- Turntable on a robot's base joint that carries the whole shoulder. Datum: the vertical axis, z = 0 at its underside, 2 mm above a fixed housing.
- Below: a Ø40 hub rises to z = 4. It has four M4 threads on Ø30 at 45°, and two 4 mm dowels at x = ±15 that stand 6 mm out of it.
- A cable with a plug of 9.9 x 10 mm passes up the hub's Ø17 shaft and bends there.
- A fixed 4 mm pin at 33.2 mm radius, 150° round from X at mid-travel, reaches z = 3. It must stop the joint 2° beyond ±130°.
- Above: a foot 36 mm wide stands on z = 14, with M4 screws from above at x = ±13.5, y = -27 and 23.
- Over the foot lies a shell with its axis along Y at z = 60.5: R42, with R31 lobes at x = ±24.5.
- Loads: 32 N of weight, 6.2 N m tilting, 10 N m turning. Indoors; 100 a year.

Hub, stop, foot and shell all meet in this piece. At 100 a year, laser-sintered PA12 makes such a shape without a tool.

It is a disc of Ø82 x 14. The turning torque comes in through the dowels: 10 / (2 x 0.015) = 333 N each, on 4 x 6 mm, is 14 MPa. Their holes are reamed so that the joint has little play. The hub's screw heads sink 4.2 mm into the top, clear of the foot.

The pin runs in a groove 5 mm wide and 3.5 mm deep, whose round ends are the stops. At 10 N m they take 301 N on 3 mm of pin, about 25 MPa.

Tilting pulls each foot screw with about 6.2 / 0.027 / 2 = 115 N, so four holes take threaded inserts 8 mm long. Two 3 mm cheeks with gussets guide the foot, with 0.2 mm on each side, and are cut back 0.5 mm from the shell.

A collar of Ø16.6 lines the shaft's mouth where the cable bends; its Ø14.5 way passes the plug.

The part in CadQuery (millimetres):

```python
"""Shoulder seat."""

import math
import cadquery as cq

LIMITS = {"A1": (-130, 130), "A2": (-50, 60), "A3": (-110, 75), "A4": (-140, 140), "A5": (-70, 60), "A6": (-120, 120), "grip": (0, 55)}
OVERRUN = 2  # from each end of the ranges of A1 to A4 to its hard stop
SHELL_L = 125
SHELL_R = 42
FRAME_T = 8
DRIVE_Z = 101
SINK = {2: (2.4, 4.2, 2.2), 2.5: (2.7, 5.4, 1.6), 3: (3.4, 6, 3.2), 4: (4.5, 8, 4.2)}  # thread: clearance hole, counterbore, its depth
PRINT_PLAY = 0.4  # across a sintered bore or slot; half of it on each side
SHAFT_BORE = 17
MODULE = 0.8
PINION_TEETH = 17
WHEEL_TEETH = 70
GEAR_CENTRES = MODULE * (PINION_TEETH + WHEEL_TEETH) / 2
GEAR_GAP = 0.5
WHEEL_Z = DRIVE_Z + FRAME_T + GEAR_GAP
WHEEL_L = 21.5
HUB_D, HUB_T, HUB_PCD = 40, 6, 30  # the wheel's flange
BRIDGE_DOWEL = (6, 16.5)
STOP_PIN_AT = (BRIDGE_DOWEL[0] - GEAR_CENTRES, BRIDGE_DOWEL[1])
STOP_WAY = 5
SEAT_GROOVE = (STOP_WAY, 3.5)
DOWEL_D, DOWEL_L, DOWEL_PLAY = 4, 12, 0.03  # two dowels carry the torque from the hub into seat or disc
DOWELS = [(HUB_PCD / 2, 0), (-HUB_PCD / 2, 0)]
DISC_D = 82
DISC_T = 14
DISC_GAP = 2
DISC_WAY_D = 14.5
DISC_Z = SHELL_L + DISC_GAP
HUB_TOP = WHEEL_Z + WHEEL_L
DISC_RECESS = HUB_TOP - DISC_Z
SHOULDER_DROP = 46.5  # the shell's axis above the disc's top face
FOOT_W = 36
SEAT_BOLTS = [(x, y) for x in (-13.5, 13.5) for y in (-27, 23)]
CHEEK_T, GUSSET_Y = 3, 17
CRADLE_GAP = 0.5


def polar(r, angle):
    return r * math.cos(math.radians(angle)), r * math.sin(math.radians(angle))


def ring_of(pcd, start=45):
    return [polar(pcd / 2, start + 90 * k) for k in range(4)]


def drilled(d, depth, angle=140):
    """A blind hole with the drill's point, upward from the origin."""
    point = d / 2 / math.tan(math.radians(angle / 2))
    return turned([(0, 0), (d / 2, 0), (d / 2, depth), (0, depth + point)])


def turned(outline):
    """A solid of revolution about Z from (radius, z) corners."""
    return cq.Workplane("XZ").polyline(outline).close().revolve(360, (0, 0, 0), (0, 1, 0))


def stop_groove(low, high, width):
    """Way of the stop pin, as an outline, in a disc that turns from low to high; the pin meets its round ends OVERRUN further on."""
    r, angle = math.hypot(*STOP_PIN_AT), math.degrees(math.atan2(STOP_PIN_AT[1], STOP_PIN_AT[0]))
    over = OVERRUN - math.degrees((width - DOWEL_D) / 2 / r)
    start, end = angle - high - over, angle - low + over
    middle = (start + end) / 2
    inside, outside = r - width / 2, r + width / 2

    def tip(at, toward):
        (x, y), (dx, dy) = polar(r, at), polar(width / 2, toward)
        return x + dx, y + dy

    return (
        cq.Workplane("XY")
        .moveTo(*polar(outside, start))
        .threePointArc(polar(outside, middle), polar(outside, end))
        .threePointArc(tip(end, end + 90), polar(inside, end))
        .threePointArc(polar(inside, middle), polar(inside, start))
        .threePointArc(tip(start, start - 90), polar(outside, start))
        .close()
    )


def hub_disc(turns, groove):
    """Disc that sits on an output wheel's hub: pilot recess, two reamed dowel holes, four screws, the cable's way, and a stop groove for each range of turns."""
    disc = cq.Workplane("XY").circle(DISC_D / 2).extrude(DISC_T).faces("<Z").edges().chamfer(0.5)
    r = (HUB_D + PRINT_PLAY) / 2
    disc = disc.cut(turned([(0, 0), (r + 0.6, 0), (r, 0.6), (r, DISC_RECESS), (0, DISC_RECESS)]))
    for x, y in DOWELS:  # the stock that the print leaves for the reamer isn't drawn
        disc = disc.cut(drilled(DOWEL_D + DOWEL_PLAY, DOWEL_L - HUB_T + 1).translate((x, y, DISC_RECESS)))
    lining = cq.Workplane("XY").circle((SHAFT_BORE - PRINT_PLAY) / 2).extrude(DISC_RECESS)
    disc = (
        disc.union(lining)  # lines the shaft's mouth, where the cable bends
        .copyWorkplane(cq.Workplane("XY", origin=(0, 0, DISC_T)))
        .pushPoints(ring_of(HUB_PCD))
        .hole(SINK[4][0])
        .pushPoints([(0, 0)])
        .hole(DISC_WAY_D)
    )
    for low, high in turns:
        disc = disc.cut(stop_groove(low, high, groove[0]).extrude(groove[1]))
    return disc


inner = (FOOT_W + PRINT_PLAY) / 2
ribs = (
    cq.Workplane("XY", origin=(0, 0, DISC_T))
    .pushPoints([(s * (inner + CHEEK_T / 2), 0) for s in (1, -1)])
    .rect(CHEEK_T, DISC_D)
    .extrude(20)
)
for y in (GUSSET_Y, -GUSSET_Y):
    for s in (1, -1):
        ribs = ribs.union(
            cq.Workplane("XZ", origin=(0, y, 0))
            .polyline([(s * inner, DISC_T), (s * 37, DISC_T), (s * inner, DISC_T + 37 - inner)])
            .close()
            .extrude(CHEEK_T / 2, both=True)
        )
ribs = ribs.intersect(cq.Workplane("XY").circle(DISC_D / 2 - 0.2).extrude(4 * DISC_T))
ribs = ribs.cut(
    cq.Workplane("XZ", origin=(0, 0, DISC_T + SHOULDER_DROP))
    .circle(SHELL_R + CRADLE_GAP)
    .extrude(DISC_D, both=True)
)

seat = (
    hub_disc([LIMITS["A1"]], SEAT_GROOVE)
    .union(ribs)
    .copyWorkplane(cq.Workplane("XY", origin=(0, 0, DISC_T)))
    .pushPoints(ring_of(HUB_PCD))
    .hole(*SINK[4][1:])
    .pushPoints(SEAT_BOLTS)
    .hole(5, 9)
)

result = seat
```
